The left flank of the mower is open between its wheels, beside the blades. Close it, and hold the carrying handle there.

Datum: x from the centreline, y rearward from midway between the axles, z from the ground.

- Body: two 8 mm pads face down at z 103.2, x 171, y 0 and 44, bored for 4.2 mm tapping screws.
- Wheels: radius 85, centred at y ±170, z 85. The front one reaches x 204, the rear one x 207; hubcaps of radius 60 stand out to 212.
- Handle: a polypropylene tub, welded in. Its mouth is about 130 mm long and 37.5 high, z 62 to 99.5, centred near y −2, and its 2 mm flange lies against an outer face at x 210, reaching 3.5 mm past the mouth. The tub reaches inward to x 177.

Nothing may stand out past x 220. Someone will carry the whole mower by this handle: 17 kg, 167 N. Knocks from kerbs, sun, wet grass. 50,000 a year.

The handle is polypropylene and gets welded in, so the guard must be polypropylene too. It also takes knocks without cracking, provided that it is an impact copolymer stabilised against sunlight; plain polypropylene turns brittle outdoors. Injection moulding gives the outline, the opening and the fixing in one shot.

The outer wall is 2.6 mm thick with its face at x 210, just outboard of both wheels' rubber. It can therefore reach close to the wheels' edges and close the gap. The opening leaves 0.1 mm round the handle's mouth, and the flange covers the joint.

A shelf 110 mm long runs inward under the body to the two pads. Lifting presses it up against the body, so only the prying of the overhang pulls on the screws. Once the mower hangs from its flank, the pull runs outward, parallel to the shelf. The handle's middle, at y −2, is almost in line with the front screw, which therefore takes all of it: 167 × 46 / 44 = 175 N on 4.2 × 2.6 mm is about 16 MPa, roughly two thirds of an impact copolymer's yield of some 25 MPa. The handle's middle also lies 21 mm below the shelf, so the pull bends the shelf with 167 × 21 = 3,500 N mm. Where it is 3.1 mm thick, beside the pads, that is 20 MPa even if all 110 mm share it, and more close to the screws. That leaves little in hand for a jerk: a pull of 1.25 times the weight, or less, brings the shelf to its yield. This bending, and bending while it is first tipped up, are still to be tested. The shelf thins toward its inner edge for draft, and a small gusset stiffens the wall's free front end, which the shelf doesn't reach.

CAD program (OpenSCAD, mm):

```openscad
// Side guard.

$fn = 96;

WALL = 2.6;
FLOOR_Z = 104;
GUARD_SCREWS = [[171, 0], [171, 44]];
GUARD = [[-92, 48, 7], [88, 48, 7], [78, 107, 6], [58, 109, 2], [-36, 107, 3], [-43, 116, 3], [-81, 119, 6]];  // y, z, corner radius
HANDLE = [[-65, 64, 3], [61, 64, 3], [55, 97.5, 3], [-60, 97.5, 3]];
GUARD_X = 210;
GUARD_PAD = 0.8;
GUARD_SHELF = FLOOR_Z - GUARD_PAD - WALL / 2;
GUSSET = [[208, 72], [208, 113], [197, 113]];  // x, z
GUSSET_Y = -79;
eps = 0.01;

function spot(c) = [c[0], c[1]];
function unit(v) = v / norm(v);

// The points of the arc that rounds corner b, between corners a and c.
function bend(a, b, c) =
    let (
        come = unit(spot(b) - spot(a)),
        go = unit(spot(c) - spot(b)),
        turn = atan2(cross(come, go), come * go),
        radius = b[2],
        side = sign(turn) * [-come[1], come[0]],
        start = spot(b) - come * radius * tan(abs(turn) / 2),
        centre = start + side * radius,
        steps = ceil($fn * abs(turn) / 360)
    )
    [for (k = [0 : steps])
        let (t = turn * k / steps)
        centre - radius * [side[0] * cos(t) - side[1] * sin(t), side[0] * sin(t) + side[1] * cos(t)]];

// A closed line of straights and corner radii.
module outline(corners) {
    n = len(corners);
    polygon([for (k = [0 : n - 1])
        each bend(corners[(k + n - 1) % n], corners[k], corners[(k + 1) % n])]);
}

// An outline in y, z drawn out along x.
module along_x(x0, x1) {
    translate([x0, 0, 0])
        rotate([90, 0, 90])
            linear_extrude(height = x1 - x0)
                children();
}

// A rectangular bar from x0 back to x1; it narrows by draft degrees on the way.
module bar(width, length, x0, x1, draft, y, z) {
    inset = (x0 - x1) * tan(draft);
    translate([x0, y, z])
        rotate([90, 0, -90])
            linear_extrude(height = x0 - x1, scale = [1 - 2 * inset / width, 1 - 2 * inset / length])
                square([width, length], center = true);
}

module pegs(spots, d, z0, z1) {
    for (s = spots)
        translate([s[0], s[1], z0])
            cylinder(d = d, h = z1 - z0);
}

module gusset() {
    intersection() {
        translate([0, GUSSET_Y + 2, 0])
            rotate([90, 0, 0])
                linear_extrude(height = 4)
                    polygon(GUSSET);
        bar(2, 60, GUARD_X, 190, 1, GUSSET_Y, 92);
    }
}

module guard() {
    shelf = GUARD_SHELF;
    difference() {
        union() {
            along_x(GUARD_X - WALL, GUARD_X) outline(GUARD);
            bar(110, 3.8, GUARD_X - 1, 164, 0.55, 14, shelf);
            gusset();
        }
        pegs(GUARD_SCREWS, 4.6, 95, 110);
        pegs(GUARD_SCREWS, 10, shelf + WALL / 2, 110);
        pegs(GUARD_SCREWS, 10, 95, shelf - WALL / 2);
        along_x(GUARD_X - WALL - eps, GUARD_X + 1) offset(delta = 2.1) outline(HANDLE);
    }
}

guard();
```
